A loop of milk and vacuum hoses, 44 mm thick, hangs between a milking station's frame and its moving arm, and this bracket holds the fixed end. It stands off the rear face of a 60 mm square beam that spans 1,455 to 1,515 mm above the floor, and it holds a rubber grommet, made for a 60 mm hole in 3 mm sheet, with its axis vertical and 160 mm behind that face. The carriage comes within 120 mm of this axis on one side and the service frame stands 160 mm behind it; a snagged loop can pull with 1,000 N, the barn air is wet and holds ammonia, and 200 are needed a year.

The grommet settles the sheet: 3 mm, in 304 against the barn air. A flat tongue of that thickness would be weak with its load 160 mm out, so I fold both long edges up by 28 mm into a channel. Laser cutting and two bends make it, with no tool of its own.

- **Strength:** a 1,000 N pull gives 160 N m at the beam. The channel's modulus is about 1,290 mm³, so its flange tips see about 125 MPa.
- **Width:** 110 mm leaves 25 mm of sheet on each side of the 60 mm hole, less the bends. The edge is 55 mm from the axis, well clear of the carriage at 120 mm.
- **Length:** 215 mm puts the end 55 mm past the axis, again with 25 mm beyond the hole.
- **Height:** the 28 mm flanges fit within the beam's 60 mm face, so the whole root can be welded to it.

CAD program (FreeCAD, mm):

```python
"""Hose bridge. The beam's rear face lies at y = 860 and the grommet's axis at x = 0, y = 1020; z = 0 is the sheet's underside, 1,470 mm above the floor."""

import math

import FreeCAD as App
import Part
from FreeCAD import Vector

PLATE_3 = 3.04
WALL_Y = 800
WALL_BEAM = 60
HOSE_BRIDGE_HALF = 55
GROMMET = 60
SIDE_WAY_Y = 1020


def bend_radius(t):
    return t if t < 3 else 1.25 * t if t < 6 else 1.5 * t


def channel_edges(half, y, bottom, top, r):
    """One side of the sheet's section, from the left tip to the right tip."""
    a = Vector(-half, y, top)
    b = Vector(-half, y, bottom + r)
    c = Vector(-half + r, y, bottom)
    d = Vector(half - r, y, bottom)
    e = Vector(half, y, bottom + r)
    f = Vector(half, y, top)
    k = r * (1 - math.sqrt(0.5))
    return [
        Part.LineSegment(a, b).toShape(),
        Part.Arc(b, Vector(-half + k, y, bottom + k), c).toShape(),
        Part.LineSegment(c, d).toShape(),
        Part.Arc(d, Vector(half - k, y, bottom + k), e).toShape(),
        Part.LineSegment(e, f).toShape(),
    ]


def make_hose_bridge():  # carries the loop of hoses to the arm clear of the floor
    half = HOSE_BRIDGE_HALF
    t = PLATE_3
    top = 28
    y = WALL_Y + WALL_BEAM
    r = bend_radius(t)

    outer = channel_edges(half, y, 0, top, r + t)
    inner = channel_edges(half - t, y, t, top, r)
    right_tip = Part.LineSegment(Vector(half, y, top), Vector(half - t, y, top)).toShape()
    left_tip = Part.LineSegment(Vector(-half + t, y, top), Vector(-half, y, top)).toShape()
    section = Part.Face(Part.Wire(outer + [right_tip] + inner[::-1] + [left_tip]))
    piece = section.extrude(Vector(0, SIDE_WAY_Y + half - y, 0))

    hole = Part.makeCylinder(GROMMET / 2, t + 2, Vector(0, SIDE_WAY_Y, -1))
    return piece.cut(hole)


result = make_hose_bridge()
Part.show(result)
```
